Design the sprung catch that holds a 220 g circuit breaker on the lower lip of a 35 x 7.5 mm rail, snaps in when the breaker is pushed on, and lets go when a flat screwdriver up to 5.5 mm wide, slanted up from the front under the case, levers it down. Taking the plane of the lips' front faces and the lower edge of the case's 35.4 mm rail recess as datum, the 1 mm lip starts 0.2 to 0.4 mm above; the catch slides in side grooves from 1.0 mm in front to 1.4 mm behind, 15 mm across and 12.4 mm between their rear edges, under a stop at datum height. A 5 mm spring stands on a ledge 21.3 mm below, its axis 4 mm in front, and pushes up with 7 N at 9.8 mm length and 2.5 N more per mm; the channel round it is 7 mm deep and closes 9.3 mm below, the case ends 26.3 mm below, and we build 500,000 a year for -25 to 55 °C.

Guide, catch, spring seat and screwdriver grip are moulded as one piece in glass-filled nylon, in a tool that opens front to back.

- **Guide:** a plate 14.6 mm wide and 2 mm thick runs in the 2.4 mm grooves. Off the rail, its top edge meets the stop.
- **Catch:** with the guide at its stop, it reaches 3.2 mm above the recess edge. Its front is a 20° wedge that bears on the lip's rear edge, so the spring pulls the case back against the rail as well as down. Its sloping rear lets the lip push it down during fitting.
- **Ribs:** the catch is three ribs, each 2.2 mm thick. A solid block would be nearly 5 mm deep and would sink as it cools.
- **Spring pocket:** two legs stand 5.6 mm apart round the 5 mm spring. They meet the ledge after 3.6 mm, which takes the tip 0.4 mm below the recess edge. The spring then gives 7 + 2.5 x 3.6 = 16 N.
- **Release:** a stirrup with a 6 mm opening takes the blade, which presses on its sill.

CAD program (CadQuery, mm):

```python
"""Rail slider, with its guide at the stop. Lies flat: X across the pole, Z back from the lips' front faces,
Y up from the case's lower end, so that the recess edge is at Y = 26.3."""

import cadquery as cq

HEIGHT = 88
MID = HEIGHT / 2
DRAFT = 0.6
RECESS = 35.4
LIP_SLOT = 1.2
BACK = 5.5
RAIL_LOW = MID - RECESS / 2
CHANNEL = -7  # floor of the rail slider's channel
SLIDER_AT, SLIDER_TRAVEL, CATCH_REACH, WEDGE, PRY_SLOT = (-4, 5), 3.6, 3.2, (0.4, 2.2), (6, 4.5, 6.5)
SLIDER_SPRING = (0.6, 5, 6, 12.5, 9.8)


def rise(span, start, end, draft=DRAFT):
    """Extrudes a rectangle (x from, x to, y from, y to) from one level of Z to another, narrowing by the draft."""
    x0, x1, y0, y1 = span
    return (
        cq.Workplane("XY", origin=((x0 + x1) / 2, (y0 + y1) / 2, start))
        .rect(x1 - x0, y1 - y0)
        .extrude(end - start, taper=draft)
    )


seat, tip, (wide, sill, lintel) = SLIDER_AT[1] + SLIDER_SPRING[4], RAIL_LOW + CATCH_REACH, PRY_SLOT

ribs = cq.Workplane("XY")
for x in (-4.9, 0, 4.9):
    for end in (BACK, 0):
        ribs = ribs.union(rise((x - 1.1, x + 1.1, 17, tip + 1), LIP_SLOT, end))

# The spring drives a wedge behind the rail's lip, which draws the foot tight both ways
profile = (
    cq.Workplane("YZ")
    .polyline([
        (17.5, LIP_SLOT), (RAIL_LOW, WEDGE[0]), (RAIL_LOW + WEDGE[1], LIP_SLOT), (tip, LIP_SLOT), (tip, 1.9),
        (RAIL_LOW - 0.2, BACK), (RAIL_LOW - 1.5, BACK),
    ])
    .close()
    .extrude(8, both=True)
)

body = (
    ribs.intersect(profile)
    .union(rise((-7.3, 7.3, 0, RAIL_LOW), LIP_SLOT, -0.8, draft=0))
    .union(rise((-6, -3.8, 0, 20), LIP_SLOT, 2.4))
    .union(rise((3.8, 6, 0, 20), LIP_SLOT, 2.4))
)

# Stirrup: a blade slants in from the front, over the sill, and levers it down about the foot's rear edge
body = (
    body.union(rise((-6, 6, 0, lintel), LIP_SLOT, BACK))
    .cut(rise((-wide / 2, wide / 2, -1, lintel + 1), -0.8, BACK - 2.5))
    .cut(rise((-wide / 2, wide / 2, sill, lintel + 1), -0.8, BACK))
)

# Spring pocket; its legs end the travel on the ledge
stop = SLIDER_AT[1] + SLIDER_TRAVEL
pocket = (
    rise((-4.3, 4.3, seat, seat + 2), -0.8, CHANNEL + 0.4)
    .union(rise((-4.3, -2.8, stop, seat + 1), -0.8, CHANNEL + 0.4))
    .union(rise((2.8, 4.3, stop, seat + 1), -0.8, CHANNEL + 0.4))
)

result = body.union(pocket)
```
